Fitters have to reach the travel gears from above, through an opening in the steel lid of the gantry's end truck. Between visits it must be closed against metal dust and dropped tools. The opening is 320 × 186 mm with 20 mm corners; its centre is the datum. The lid is 8 mm thick, flat and 242 mm wide, with the opening in the middle of that width. Below it, 8 mm side plates run lengthwise from 98 to 106 mm on either side of the datum, with welds along them, so nothing may pass through the lid there. The cover carries no load beyond its own weight. It sits 2.9 m up and is handled from a platform. 80 a year.

A flat plate over the opening is enough. It is laser-cut from 3 mm S235 and painted. At 380 × 230 mm it overlaps the opening by 30 mm at the ends and 22 mm along the sides, and stays inside the lid's 242 mm. It weighs 2 kg, so one hand can hold it while the other turns the screws.

Screws along the sides would land on the truck's side plates. I put all four beyond the ends of the opening, at 350 × 140 mm. There they stand 15 mm from the opening's edge and 15 mm from the cover's own, and go into threads in the 8 mm lid. The holes are 6.6 mm for M6. The corners are rounded to 10 mm, so they don't catch hands or sleeves.

CAD program (FreeCAD, mm):

```python
"""Hatch."""

import FreeCAD as App
import Part
from FreeCAD import Vector

SIDES = (-1, 1)
CLEAR = {4: 4.5, 5: 5.5, 6: 6.6, 8: 9, 10: 11, 12: 13.5, 14: 16, 16: 17.5}  # clearance holes by thread
HATCH = (380, 230, 3)
HATCH_SCREWS = (350, 140)


def grid(a, b):
    """The four corners of a pattern a by b."""
    return [(i * a / 2, j * b / 2) for i in SIDES for j in SIDES]


def blank(outline, t, *patterns):
    """A flat piece: its outline, and round holes as (diameter, spots)."""
    flat = outline.extrude(Vector(0, 0, t))
    for d, spots in patterns:
        holes = [Part.makeCylinder(d / 2, t + 2, Vector(x, y, -1)) for x, y in spots]
        flat = flat.cut(holes)
    return flat


def panel(w, h, radius):
    u, v = w / 2 - radius, h / 2 - radius
    centres = [(u, v), (-u, v), (-u, -v), (u, -v)]
    arcs = [
        Part.makeCircle(radius, Vector(x, y, 0), Vector(0, 0, 1), 90 * i, 90 * (i + 1))
        for i, (x, y) in enumerate(centres)
    ]
    edges = []
    for i, arc in enumerate(arcs):
        following = arcs[(i + 1) % 4]
        edges += [arc, Part.makeLine(arc.Vertexes[-1].Point, following.Vertexes[0].Point)]
    return Part.Face(Part.Wire(edges))


result = blank(panel(*HATCH[:2], 10), HATCH[2], (CLEAR[6], grid(*HATCH_SCREWS)))
Part.show(result)
```
